Eight separate air lines must pass from a fixed base into a spindle that swings 180°. Design the fixed piece between them. Heights are along the spindle from the drive's mid-plane.

The spindle is 30 mm, hardened and ground, with one countersunk feed hole at each of eight levels: 38.25 mm and every 6.5 mm above. The base has a 42 H7 bore from about 33 to 91 mm, with a 2.5 mm hole at each of those levels. Each hole opens into an undercut 4.2 mm wide and 0.6 mm deep with 30° ramps, and the bore's mouth has the same ramp, so that no O-ring meets a sharp edge. Below the bore, a 53 mm room reaches up to 32.3 mm. The base slides on last.

The housing has a 75 H7 recess from 27 to 29.5 mm with three M3 threads on a 32.5 mm radius. A 55 mm bearing ring lies flush with its floor. Inside, clear a 35 mm journal up to 32 mm, a 45 mm shim up to 27.5 mm, and a circlip 44.2 mm across its lugs up to 29 mm.

Pressures reach 8 bar, neighbouring lines differ, and drag on the spindle must be low. 400 a year.

Each line gets a ring groove inside and outside, joined by two 2.2 mm holes. Nine seals on each side separate them. Outside nothing moves, so plain 1.5 mm O-rings do. Inside, PTFE glide rings on O-rings keep the drag low.

The 6.5 mm pitch just holds a 2.2 mm seal groove and a 2.5 mm air groove, with 0.9 mm lands between. Between opposite seal grooves 2.2 mm of wall remains.

The sleeve is turned from 6061-T6 and hard anodised. Only the glide rings touch the spindle: the bore is 30.3 mm. The outside is 41.85 mm, so the base slides over it and the O-rings take up the play.

A 75 mm flange, 2.5 mm thick, centres the sleeve in the housing and covers the bearing's outer ring. Countersunk screws keep its top flush for the base. Above the flange the sleeve widens into a short bell, 52 mm outside, which clears circlip and journal.

CAD program (FreeCAD, mm):

```python
"""Feed-through sleeve."""

import math
import FreeCAD as App
import Part
from FreeCAD import Vector

HOUSING_T = 59
REAR_BEARING, REAR_BEARING_Z = (35, 55, 10), 17  # 61907
SPINDLE_D = 30
CHANNELS = 8
FEED_D = 2.5
FIRST_RING, RING_PITCH = 38.25, 6.5  # ring grooves of the feed-through
FIT = 0.02
SLEEVE_D, SLEEVE_END, SLEEVE_PLAY, SPINDLE_PLAY = 42, 90, 0.15, 0.3
SLEEVE_FLANGE_D, SLEEVE_BOLT_R, BELL_D, BELL_END = 75, 32.5, 52, 32
BELL_ROOMS = [(48, 30), (36, 32.5)]  # for circlip and journal: diameter, height
SEAL_GROOVE_W, STATIC_SEAL_DEPTH, RING_DEPTH = 2, 1.2, 1.5  # O-rings of 1.5
GLIDE_GROOVE = (35.2, 2.2)
TOP = HOUSING_T / 2
SLEEVE_Z = REAR_BEARING_Z + REAR_BEARING[2]
RING_LEVELS = [FIRST_RING + k * RING_PITCH for k in range(CHANNELS)]
SEAL_LEVELS = [FIRST_RING + (k - 0.5) * RING_PITCH for k in range(CHANNELS + 1)]
SLEEVE_BOLTS = [
    Vector(SLEEVE_BOLT_R * math.cos(math.radians(a)), SLEEVE_BOLT_R * math.sin(math.radians(a)), 0)
    for a in (0, 120, 240)
]


def revolved(outline):
    """A solid of revolution about z from points (radius, height)."""
    points = [Vector(r, 0, z) for r, z in outline]
    face = Part.Face(Part.makePolygon(points + points[:1]))
    return face.revolve(Vector(0, 0, 0), Vector(0, 0, 1), 360)


def grooved(radius, grooves):
    """Points (radius, height) up a wall with grooves."""
    points = []
    for z, width, floor in sorted(grooves):
        low, high = z - width / 2, z + width / 2
        points += [(radius, low), (floor, low), (floor, high), (radius, high)]
    return points


M3_CLEAR = 3.4
COUNTERSINK_D = 6.72  # ISO 10642 M3


def m3_countersunk(place, wall):
    """Cutters for a countersunk through hole, going down from place."""
    sink = (COUNTERSINK_D - M3_CLEAR) / 2
    return [
        Part.makeCylinder(M3_CLEAR / 2, wall + 1 - sink, place - Vector(0, 0, wall + 1)),
        Part.makeCone(M3_CLEAR / 2, COUNTERSINK_D / 2, sink, place - Vector(0, 0, sink)),
    ]


SLEEVE_OUT, SLEEVE_IN = (SLEEVE_D - SLEEVE_PLAY) / 2, (SPINDLE_D + SPINDLE_PLAY) / 2
SLEEVE_OUTER_GROOVES = [(z, SEAL_GROOVE_W, SLEEVE_D / 2 - STATIC_SEAL_DEPTH) for z in SEAL_LEVELS] + [(z, FEED_D, SLEEVE_D / 2 - RING_DEPTH) for z in RING_LEVELS]  # height, width, floor
SLEEVE_INNER_GROOVES = [(z, GLIDE_GROOVE[1], GLIDE_GROOVE[0] / 2) for z in SEAL_LEVELS] + [(z, FEED_D, SPINDLE_D / 2 + RING_DEPTH) for z in RING_LEVELS]

flange, ((clip_d, clip_z), (journal_d, journal_z)) = (SLEEVE_FLANGE_D - 2 * FIT) / 2, BELL_ROOMS
sleeve = revolved(
    [(clip_d / 2, SLEEVE_Z), (flange - 0.4, SLEEVE_Z), (flange, SLEEVE_Z + 0.4), (flange, TOP),
     (BELL_D / 2, TOP), (BELL_D / 2, BELL_END), (SLEEVE_OUT, BELL_END)]
    + grooved(SLEEVE_OUT, SLEEVE_OUTER_GROOVES)
    + [(SLEEVE_OUT, SLEEVE_END - 1), (SLEEVE_OUT - 0.5, SLEEVE_END), (SLEEVE_IN, SLEEVE_END)]
    + grooved(SLEEVE_IN, SLEEVE_INNER_GROOVES)[::-1]
    + [(SLEEVE_IN, journal_z + 0.5), (SLEEVE_IN + 0.5, journal_z),
       (journal_d / 2, journal_z), (journal_d / 2, clip_z), (clip_d / 2, clip_z)]
)

# feed holes, through both walls
holes = [
    Part.makeCylinder((FEED_D - 0.3) / 2, SLEEVE_D, Vector(0, -SLEEVE_D / 2, z), Vector(0, 1, 0))
    for z in RING_LEVELS
]
# screw holes
for place in SLEEVE_BOLTS:
    holes += m3_countersunk(place + Vector(0, 0, TOP), TOP - SLEEVE_Z)

result = sleeve.cut(holes)
Part.show(result)
```
